A robot's turret must turn 182° either way from the front before it meets a solid stop. A loose piece in a curved pocket at the back of the base makes this possible: a dog under the turret pushes it along until it rests on a pad. Design that piece. Heights are from the pocket's floor, radii from the swivel axis, angles from the rear centreline.

- Pocket: radii 140.9 to 175.1; pad faces on the radii at 29° to each side.
- A cover lies over the pocket from radius 162 outwards, its underside at 20 mm.
- Dog: 56 mm wide, sides parallel to its own centre radius, radii 129 to 155, heights 39 to 59; the turret's face is at 59.
- The dog's centre must halt 2° past the centreline, from either side.
- Swivel torque up to 2,450 N m.
- Greased pocket, hosed-down surroundings; 400 a year.

The piece needs a foot that slides under the cover and a nose that reaches the dog. The foot spans 12° each way and the nose meets the dog's side 15° off centre, so the dog halts at 29 - 12 - 15 = 2°. The nose's flanks are parallel to the dog's sides at that angle, so they meet flat.

The foot runs from radius 141 to 175 and is 19.7 high: 0.1 of play at the sides, 0.3 under the cover. Its length, about 66 mm, resists tipping. The nose ends at radius 161, clear of the cover, and at 56 high, which overlaps the dog by 17 and clears the turret by 3.

The push is 2,450 / 0.147 = 16.7 kN, acting 27.8 above the foot. Over the nose's 1,455 mm³ that is 320 MPa, and near 400 at one corner because the push is askew. Tempered 42CrMo4 yields above 650. I mill it from one block, foot first and then nose, and paint only the nose. The foot is masked and stays bare in its grease: a coat of 0.06 to 0.1 on each side would take up most or all of its 0.1 of play, and rub off into the pocket.

The model, in CadQuery:

```python
"""Stop toggle."""

import math
import cadquery as cq


def polar(radius, angle):
    return radius * math.cos(math.radians(angle)), radius * math.sin(math.radians(angle))


DOG = (26, 56, 20)
TOGGLE_R, TOGGLE_H, TOGGLE_NOSE, TOGGLE_PLAY = (141, 175), 20, (161, 56), 0.1  # radii of the foot; depth of the pocket; outer radius and height of the nose; play at each side of the foot
TOGGLE_ARC = 12
TOGGLE_FLANK = 15


def sector(inner, outer, half, beyond=0):
    """Part of a ring, so many degrees to either side of the y axis; its ends lie parallel to these radii, beyond them by a length."""
    ends = [[polar(r, 90 + side * (half + math.degrees(math.asin(beyond / r)))) for side in (-1, 0, 1)] for r in (inner, outer)]
    return (
        cq.Workplane("XY")
        .moveTo(*ends[1][0])
        .threePointArc(ends[1][1], ends[1][2])
        .lineTo(*ends[0][2])
        .threePointArc(ends[0][1], ends[0][0])
        .close()
    )


foot = sector(*TOGGLE_R, TOGGLE_ARC).extrude(TOGGLE_H - 3 * TOGGLE_PLAY).edges("|Z").fillet(1)
nose = (
    sector(TOGGLE_R[0] + 0.5, TOGGLE_NOSE[0], TOGGLE_FLANK, -DOG[1] / 2)
    .extrude(TOGGLE_NOSE[1])
    .edges("|Z")
    .fillet(1)
)

result = foot.union(nose)
```
